A choke's top yoke sits on 5 mm spacers above its limbs, and magnetic pull works at it 100 to 120 times a second. We need a tie at each of the core's four upright corners: 40,000 a year.

The datum is the core's bottom corner edge. The core is a stack of steel sheets 31.5 mm thick. Its lower part is solid up to 118.5 mm at the corner, and the top yoke runs from 123.5 to 153.5 mm, with its upper corners rounded from 148.5 mm. The outer limb is 30 mm wide on the broad face.

A coil former surrounds the limb. It bears on the tie 0.5 mm out from the broad face and leaves 1.2 mm at the narrow end face, which two ties share. A 0.5 mm liner, 24 mm wide and centred on that face, lies over the ties within this room. A sideways knock on the yoke can pull each tie with up to 120 N. It must not carry flux across the gap, and it must conduct earth current between the two parts.

Ordinary steel would bridge the air gap, so the tie is stainless steel 304, which is non-magnetic and welds well. The 0.5 mm of room on the broad face sets its thickness.

It is an angle 145 mm long, made in a progressive die. The long leg covers 28 mm of the broad face and stays clear of the window. The short leg ends 0.5 mm from the middle of the end face, so a pair leaves a 1 mm seam. The section is about 22 mm², and 120 N stresses it to less than 6 MPa.

A bend with a 0.5 mm inside radius would ride on the stack's sharp corner. I let it stand about 1 mm out from the end face, and the short leg comes back to the stack 3.5 mm further in. Both legs then lie flat.

The angle starts 2 mm above the core's bottom, which leaves room for a weld fillet. It ends at 147 mm, below the yoke's rounded corners, with 23.5 mm on the yoke to weld.

CAD program (FreeCAD, mm):

```python
"""Corner angle. Non-magnetic tie between the yokes; its origin is on the stack's upright corner, at the angle's mid-height, 74.5 mm above the core's bottom."""

import math

import FreeCAD as App
import Part
from FreeCAD import Vector

STACK = 31.5
ANGLE_T, ANGLE_R, ANGLE_LEG, ANGLE_H, ANGLE_SEAM = 0.5, 0.5, 28, 145, 1
RELIEF_L, RELIEF_H = 3.5, 0.9  # the bend stands clear of the stack's corner, so that both legs lie flat

# sharp corners of the two skins, mitred half a thickness off the middle line
slope = math.atan2(RELIEF_H - ANGLE_T / 2, RELIEF_L + ANGLE_T / 2)
bend_miter = ANGLE_T / 2 * math.tan((math.pi / 2 + slope) / 2)
relief_miter = ANGLE_T / 2 * math.tan(slope / 2)
seam_x = (ANGLE_SEAM - STACK) / 2

outer_bend = (ANGLE_T, RELIEF_H + bend_miter)
inner_bend = (0, RELIEF_H - bend_miter)
outer_relief = (-RELIEF_L - relief_miter, ANGLE_T)
inner_relief = (-RELIEF_L + relief_miter, 0)

profile = [
    (ANGLE_T, -ANGLE_LEG),
    outer_bend,
    outer_relief,
    (seam_x, ANGLE_T),
    (seam_x, 0),
    inner_relief,
    inner_bend,
    (0, -ANGLE_LEG),
]
points = [Vector(x, y, -ANGLE_H / 2) for x, y in profile]
angle = Part.Face(Part.makePolygon(points + points[:1])).extrude(Vector(0, 0, ANGLE_H))

# the two bends turn opposite ways, so the larger radius changes sides
for (x, y), radius in [
    (outer_bend, ANGLE_R + ANGLE_T),
    (inner_bend, ANGLE_R),
    (outer_relief, ANGLE_R),
    (inner_relief, ANGLE_R + ANGLE_T),
]:
    corner = Vector(x, y, 0)
    edge = min(angle.Edges, key=lambda e: e.CenterOfMass.distanceToPoint(corner))
    angle = angle.makeFillet(radius, [edge])

result = angle
Part.show(result)
```
